We need the cover for the left rear quarter of a robot's lower body, 100 a year, for indoor use among the public. Sizes are from the floor under the axle's middle. The surface is a full oval, 269 × 324 in half width and half depth at 130 high, 289 × 347 at 300 and 286 × 343 at 420. It meets its right-hand twin at the centre plane, the side shell at 408 high and the front cover 5 ahead of the axle; between 336 and 384 high the front covers leave it room to 87 ahead. A light band 15 high, centred at 361, runs from 65 ahead round to 63 from the centre plane at the rear. Centred on the rear seam are a charging block of 190 × 36 at 168 and a switch panel of 98 × 52 at 369. Six 16.8 mm ultrasonic noses, 4.45 long, sit at 277 and 311 high, at (280, 123), (216, 266) and (60, 343) left and rearward. The left tyre, 254 across and 82 wide, has its middle on the axle, 127 high and 208 from the centre plane, and moves 6 up and 17 down.

The light band decides how this cover is made. It starts ahead of the body's widest section, so the skirt needs a tongue that reaches forward past the axle. A single rear cover pulled off its tool rearward would catch there. A quarter that is pulled off sideways has no undercut anywhere, so the two rear covers are formed separately. Straight sideways there would be no draft at the rear seam, so the pull is turned halfway to the rear, which gives over 30° everywhere.

It is vacuum formed in ABS, 4 mm thick, then drilled, routed and painted, which suits 100 a year without an expensive mould. The wall leaves 0.45 mm for adhesive behind the sensor noses, whose holes are 17 mm.

The light's slot is 15.4 mm high and 3 mm longer than the light at each end. The openings for charging block and switch panel are 1 mm clear all round, half of each in this piece. Seams are 1.2 mm wide, and the hem is cut away beside the tyre.

The model, in CadQuery:

```python
"""Left skirt."""

import math
import cadquery as cq

FIT = 0.2
FAR = 400  # reach of cutting tools past the covers
BODY = ((36, 168, 202), (56, 205, 246), (80, 239, 287), (130, 269, 324), (200, 284, 341), (300, 289, 347), (420, 286, 343), (560, 276, 330),
        (740, 258, 305), (900, 234, 274), (1010, 203, 234), (1080, 160, 184), (1122, 107, 123), (1138, 56, 64), (1143, 7, 8))
FULLNESS = 0.072  # the plan's corners stand this much outside an ellipse
WALL = 4
SEAM = 1.2
WAIST_Z = 408
SLOT_Z = 361
JOINT_Y = -5
TONGUE_Y, TONGUE_TOP, TONGUE_BOTTOM = -87, 384, 336
SKIRT_SEAM = ((FAR, 0), (FAR, WAIST_Z), (JOINT_Y, WAIST_Z), (JOINT_Y, TONGUE_TOP, 12), (TONGUE_Y, TONGUE_TOP, 22),
              (TONGUE_Y, TONGUE_BOTTOM, 22), (JOINT_Y, TONGUE_BOTTOM, 22), (JOINT_Y, 0))
HEM = ((112, 119, 70), (143, 153, 4), (147, 70), (275, 124, 40), (FAR + 10, 124))
HEM_MIDDLE = (0, 100, 380)
WAIST_LIGHT_HEIGHT = 15
WAIST_LIGHT_Y = -68
WAIST_LIGHT_END_X = 60
SONAR_D, SONAR_Z = 17, (311, 277)
SONARS_REAR = ((280, 123), (216, 266), (60, 343))
SWITCH_PANEL = (98, 52)
SWITCH_PANEL_Z = 369
DOCK_SIZE = (190, 36)
DOCK_Z = 168


def rounded(corners):
    """A sketch through the corners (u, v) or (u, v, radius)."""
    points = [c[:2] for c in corners]
    sketch = cq.Sketch().polygon([*points, points[0]])
    for u, v, radius in (c for c in corners if len(c) == 3):
        sketch = sketch.reset().vertices(cq.selectors.NearestToPointSelector((u, v, 0))).fillet(radius)
    return sketch.reset()


def oblong(width, height, radius):
    return cq.Sketch().rect(width, height).vertices().fillet(radius).reset()


def oval(z, a, b, inset):
    points = []
    for k in range(17):
        t = math.radians(90 + 22.5 * k)
        full = 1 + FULLNESS * abs(math.sin(2 * t)) ** 2.2
        points.append(cq.Vector((a * full - inset) * math.cos(t), (b * full - inset) * math.sin(t), z))
    way = cq.Vector((inset - a) * math.pi / 8, 0, 0)
    edge = cq.Edge.makeSpline(points, tangents=[way, way], parameters=list(range(17)), scale=False)
    return cq.Wire.assembleEdges([edge])


def egg(depth=0.0):
    """The body as one solid, or what lies deeper than depth under its skin."""
    meridian, sections = cq.Edge.makeSpline([cq.Vector(a, b, z) for z, a, b in BODY]), []
    for k in range(25):
        point, way = meridian.positionAt(k / 24), meridian.tangentAt(k / 24)
        slope = math.atan2((way.x + way.y) / 2, way.z)
        sections.append(oval(point.z + depth * math.sin(slope), point.x, point.y, depth * math.cos(slope)))
    return cq.Solid.makeLoft(sections)


def on_skin(body, x, y, z):
    """The plane on the skin next to a point, with z along the outward normal."""
    skin, centre = max(body.Faces(), key=lambda f: f.Area()), cq.Vector(0, 0, z)
    ray = cq.Edge.makeLine(centre, cq.Vector(2 * x, 2 * y, z)).intersect(body)
    point = max((v.Center() for v in ray.Vertices()), key=lambda p: (p - centre).Length)
    return cq.Plane(origin=point, normal=skin.normalAt(point))


def hem_profile():
    """All that lies below the hem."""
    half = [(HEM[-1][0], -10), *reversed(HEM)]
    return rounded([*half, HEM_MIDDLE, *[(-c[0], *c[1:]) for c in reversed(half)]])


def across(profile, start=0.0):
    """A side profile run across the robot."""
    return cq.Workplane("YZ", origin=(start, 0, 0)).placeSketch(profile).extrude(FAR - start)


def from_rear(profile, x, z, start=150):
    """A profile centred on x and z, run out through the rear."""
    return cq.Workplane("XZ", origin=(x, start, z)).placeSketch(profile).extrude(-(FAR - start))


def waist_slot(grow):
    """The waist light's band as a solid."""
    height = WAIST_LIGHT_HEIGHT + 2 * grow
    side = (
        cq.Workplane("YZ", origin=(200, WAIST_LIGHT_Y + FAR / 2, SLOT_Z))
        .placeSketch(oblong(FAR, height, 3.5))
        .extrude(150)
    )
    return side.union(from_rear(oblong(200, height, 3.5), WAIST_LIGHT_END_X + 100, SLOT_Z, 200))


def make_left_skirt():
    body = egg()
    profile = rounded(SKIRT_SEAM).wires().offset(-SEAM / 2, mode="i").reset()
    part = (
        cq.Workplane(obj=body)
        .cut(cq.Workplane(obj=egg(WALL)))
        .intersect(across(profile, SEAM / 2))
        .cut(across(hem_profile()))
        .cut(waist_slot(FIT))
        .cut(from_rear(oblong(DOCK_SIZE[0] + 2, DOCK_SIZE[1] + 2, 8), 0, DOCK_Z))
        .cut(from_rear(oblong(SWITCH_PANEL[0] + 2, SWITCH_PANEL[1] + 2, 8), 0, SWITCH_PANEL_Z))
    )
    for x, y in SONARS_REAR:
        for z in SONAR_Z:
            part = part.cut(cq.Workplane(on_skin(body, x, y, z)).circle(SONAR_D / 2).extrude(15, both=True))
    return part


result = make_left_skirt()
```
